Fog leaves the hollow head of a disinfection robot by three short pipes, each with a push-on nozzle. That makes 360 pipes a year.

- The head is an upright HDPE cylinder, 145 mm in radius with a 3 mm wall. Its holes are 38.2 mm wide and rise outward at 30°. The joint must be tight, and can be reached only from outside.
- The pipe's outer end stands 42.5 mm from the head's face, measured along the axis.
- The nozzle's socket is 14 mm deep and 40.2 mm wide at its floor, and widens evenly to 40.5 mm at its entry. It seals and holds on an O-ring of 37 × 2 mm.
- Condensed liquid must run back into the head.
- Somebody may knock the nozzle's mouth, 45 mm from the head's face, with 100 N.
- The fog is hypochlorous solution.

The head is HDPE, and HDPE welds only to itself, so the pipe is HDPE too. I turn it from bar: 360 a year with a sharp O-ring groove don't call for a mould.

Outside, it is 40 mm for the nozzle's socket. The groove's floor is 37 mm and the socket is 40.34 mm wide there, which leaves the 2 mm ring a gap of 1.67 mm, a squeeze of a sixth. It starts 5 mm from the end, well inside the socket, and a chamfered end leads the nozzle on.

From 31 mm inward the pipe steps down to a 38 mm pilot for the hole. There the shoulder's upper edge just meets the head's face, which sets the depth before welding from outside.

The pipe is 62 mm long, so even its lower edge reaches about 4 mm past the head's wall. The bore is a plain 32 mm and drains inward.

A knock of 100 N gives 100 × 45 / 2,680 = 1.7 MPa in the pilot.

The model, in build123d:

```python
"""Branch pipe. About its outer end; the pilot is welded into the head from outside, and the nozzle pushes on over an O-ring."""

from build123d import *

BRANCH_D = 40
BRANCH_BORE = 32
BRANCH_L = 62
BRANCH_PILOT = (38, 31)
SEAL, SEAL_GROOVE = (37, 2), (5, 7.6)  # O-ring; its groove, from the branch pipe's end


def section(points):
    """Half the section of a round piece, from points (radius, height)."""
    with BuildSketch(Plane.XZ) as half:
        Polygon(*points, align=None)
    return half.sketch


r, floor, (near, far), pilot, step = BRANCH_D / 2, SEAL[0] / 2, SEAL_GROOVE, BRANCH_PILOT[0] / 2, BRANCH_PILOT[1] - BRANCH_L
with BuildPart() as branch:
    revolve(section([(0, 0), (r - 1, 0), (r, -2), (r, -near), (floor, -near), (floor, -far), (r, -far), (r, step), (pilot, step), (pilot, 1 - BRANCH_L), (pilot - 1, -BRANCH_L), (0, -BRANCH_L)]), Axis.Z)
    Hole(BRANCH_BORE / 2)

result = branch.part
```
